Under the rear arms of an orchard drone hang spray heads, and each needs a housing that carries the head and shelters its motor's plug. With the upper seating face and the axis as datum, two screws of up to 4.2 mm come up 9 mm either side; a base of 52.5 mm diameter closes the bottom 147 mm down, entering 12 mm and held by two side screws 141 mm down, square to the upper pair. The 40 mm motor on that base reaches up to 106 mm down and its socket to 102 mm; its lead needs a turn of slack, so that the plug can be drawn to the mouth, and a hose union outside keeps everything within 30 mm of the axis. It carries under 0.5 kg, shaken and soaked in chemicals; 8,000 a year.

A long bell suits both the contents and the mould. It widens all the way from 38 mm at the top to 58 mm at the mouth, so one core draws out downward. The upper part stays slim round the lead and flares above the motor. At 29 mm radius it clears the hose union.

I mould it in glass-filled nylon with 2.5 mm walls. Only at the small step 99 mm down do they thin, to 1.9 mm, which is still ample for half a kilogram. The top is 4.5 mm thick, because the whole head hangs from two screws there. Inside corners are rounded 1.5 mm.

The part fills best from the middle of the top, but a gate mark would lift the seating face. A 5 mm drill takes the sprue out afterwards. The same jig guides an 8 mm hole for the lead, 12 mm down, and two 3.2 mm holes for the base's screws, so the mould needs no slides.

The part in FreeCAD (millimetres):

```python
"""Head stem."""

import math
import FreeCAD as App
import Part
from FreeCAD import Vector

DRAFT = 1  # mouldings
SKIN = 2.5  # wall of covers and cases
COVE = 1.5
CLEAR = {3: 3.4, 4: 4.5, 5: 5.5, 6: 6.6}
HANG_SCREWS = [(-9, 0), (9, 0)]
STEM = [(19, 0), (20, -2), (21.5, -70), (27, -99), (28, -100), (29, -147)]
STEM_TOP, STEM_GATE = 4.5, 5  # the wall that it hangs by, and the hole that takes the sprue out of it
HEAD_LIP = 12
HEAD_LEAD_Z = -12


def tan(degrees):
    return math.tan(math.radians(degrees))


def between(a, b, z):
    """The first coordinate of the line from a to b, where the second is z."""
    return a[0] + (b[0] - a[0]) * (z - a[1]) / (b[1] - a[1])


def spun(profile):
    """A profile of (r, z) revolved about z."""
    points = [Vector(r, 0, z) for r, z in profile]
    face = Part.Face(Part.makePolygon(points + points[:1]))
    return face.revolve(Vector(0, 0, 0), Vector(0, 0, 1), 360)


def drilled(bores):
    """What the drills take out; each starts 1 mm outside the part."""
    return [Part.makeCylinder(d / 2, depth + 1, at - along, along) for at, along, d, depth in bores]


STEM_R, STEM_END = STEM[-1]
LIP_SCREW_Z = STEM_END + HEAD_LIP / 2
LIP_SCREW_R = between(STEM[-2], STEM[-1], LIP_SCREW_Z)
LEAD_R = between(STEM[1], STEM[2], HEAD_LEAD_Z)
# at, along, d, depth
STEM_BORES = [(Vector(0, s * LIP_SCREW_R, LIP_SCREW_Z), Vector(0, -s, 0), 3.2, 4) for s in (-1, 1)] + [
    (Vector(LEAD_R, 0, HEAD_LEAD_Z), Vector(-1, 0, 0), 8, 5),
    (Vector(0, 0, 0), Vector(0, 0, -1), STEM_GATE, STEM_TOP + 1),
]


def stem_moulding():
    room = spun([
        (0, -STEM_TOP),
        (STEM[1][0] - SKIN, -STEM_TOP),
        *[(r - SKIN, z) for r, z in STEM[2:]],
        (0, STEM_END),
    ])
    # every corner of the room but its open end
    corners = [e for e in room.Edges if isinstance(e.Curve, Part.Circle) and e.CenterOfMass.z > STEM_END + 1]
    room = room.makeFillet(COVE, corners)

    stem = spun([(0, 0), *STEM, (0, STEM_END)]).cut(room)
    r = CLEAR[4] / 2
    for x, y in HANG_SCREWS:
        stem = stem.cut(Part.makeCone(r, r + STEM_TOP * tan(DRAFT), STEM_TOP, Vector(x, y, 0), Vector(0, 0, -1)))
    return stem


result = stem_moulding()
for tool in drilled(STEM_BORES):
    result = result.cut(tool)

Part.show(result)
```
